The tub of a parts washer stands on four legs. At each corner a bracket joins the leg to the tub's flat underside, which is 1 mm steel and must not be pierced.

Measure from the line where the leg's two inner faces meet, and down from the tub.

- The leg is an upright angle, 70.8 mm wide inside each face, with a 3 mm inner corner radius.
- Each leg face has two 7.5 mm holes for M6 screws, 18.8 and 56.8 mm from the corner line and 23 mm below the tub.
- Nuts and 12 mm washers sit on the bracket's inner side.
- Weight above the brackets: at most 65 kg plus 200 N. If the washer rocks on two legs, one bracket takes (638 + 200) / 2 = 420 N.
- Oily cleaner splashes it.
- One design serves all four corners: 80,000 a year.

Four screws share 420 N, so each presses on the sheet with 105 N. On 1.5 mm steel that is 105 / (6 x 1.5) = 12 MPa, which plain DC01 carries easily. At 80,000 a year the bracket is blanked and pierced in one die, then bent.

It is an angle with 69 mm faces, 38 mm high, which nests inside the leg. Its outer corner radius is 4 mm, more than the leg's 3 mm, so both faces seat flat.

A 22 mm tab turns in from the top of each face and is spot-welded to the tub, which leaves the floor whole. The tabs are cut at 45 degrees and stay 2 mm apart where they would otherwise overlap. The shape is symmetrical about its corner, so it fits anywhere.

The 7.5 mm holes give an M6 screw 1.5 mm of play for errors in weld position. The bracket is powder coated after welding.

The part in FreeCAD (millimetres):

```python
"""Leg bracket, drawn upside down: its tabs lie on the tub at z = 0, and z runs down from there."""

import math

import FreeCAD as App
import Part
from FreeCAD import Vector

LEG_T = 1.2
BOLT_ROWS, BOLT_DROP, BOLT_HOLE = (20, 58), 23, 7.5
BRACKET_W, BRACKET_H, BRACKET_T, BRACKET_R, BRACKET_TAB = 69, 38, 1.5, 2.5, 22
TAB_GAP = 2  # from an angle's bend to its end tabs


def bent(x, y, t, radius):
    """The section of a sheet bent at the origin, with legs to x and y and an inside radius."""
    outer = radius + t
    inner_mid = outer - radius * math.sqrt(0.5)
    outer_mid = outer - outer * math.sqrt(0.5)
    inner_arc = Part.Arc(Vector(outer, t, 0), Vector(inner_mid, inner_mid, 0), Vector(t, outer, 0))
    outer_arc = Part.Arc(Vector(0, outer, 0), Vector(outer_mid, outer_mid, 0), Vector(outer, 0, 0))
    return Part.Face(Part.Wire([
        Part.makeLine(Vector(outer, 0, 0), Vector(x, 0, 0)),
        Part.makeLine(Vector(x, 0, 0), Vector(x, t, 0)),
        Part.makeLine(Vector(x, t, 0), Vector(outer, t, 0)),
        inner_arc.toShape(),
        Part.makeLine(Vector(t, outer, 0), Vector(t, y, 0)),
        Part.makeLine(Vector(t, y, 0), Vector(0, y, 0)),
        Part.makeLine(Vector(0, y, 0), Vector(0, outer, 0)),
        outer_arc.toShape(),
    ]))


def angle_iron(width, height, t, radius, tab):
    """An upright angle with a mitred tab turned in at the foot of each face."""
    root, run = radius + t + TAB_GAP, tab - 3 * t

    # section in the YZ plane, extruded along x
    foot = bent(tab, 3 * t, t, t).extrude(Vector(0, 0, width))
    foot.Placement = App.Placement(Vector(0, 0, 0), App.Rotation(Vector(1, 1, 1), 120))

    points = [(root, 0), (width, 0), (width, 3 * t), (width - run, tab), (root + run, tab), (root, 3 * t), (root, 0)]
    outline = Part.Face(Part.makePolygon([Vector(x, y, 0) for x, y in points]))
    foot = foot.common(outline.extrude(Vector(0, 0, 3 * t)))
    other_foot = foot.mirror(Vector(0, 0, 0), Vector(1, -1, 0))

    upright = bent(width, width, t, radius).extrude(Vector(0, 0, height - 3 * t))
    upright.translate(Vector(0, 0, 3 * t))
    return upright.multiFuse([foot, other_foot]).removeSplitter()


bracket = angle_iron(BRACKET_W, BRACKET_H, BRACKET_T, BRACKET_R, BRACKET_TAB)

holes = []
for row in BOLT_ROWS:
    holes.append(Part.makeCylinder(BOLT_HOLE / 2, 2 * BRACKET_T, Vector(row - LEG_T, -BRACKET_T, BOLT_DROP), Vector(0, 1, 0)))
    holes.append(Part.makeCylinder(BOLT_HOLE / 2, 2 * BRACKET_T, Vector(-BRACKET_T, row - LEG_T, BOLT_DROP), Vector(1, 0, 0)))

result = bracket.cut(holes)
Part.show(result)
```
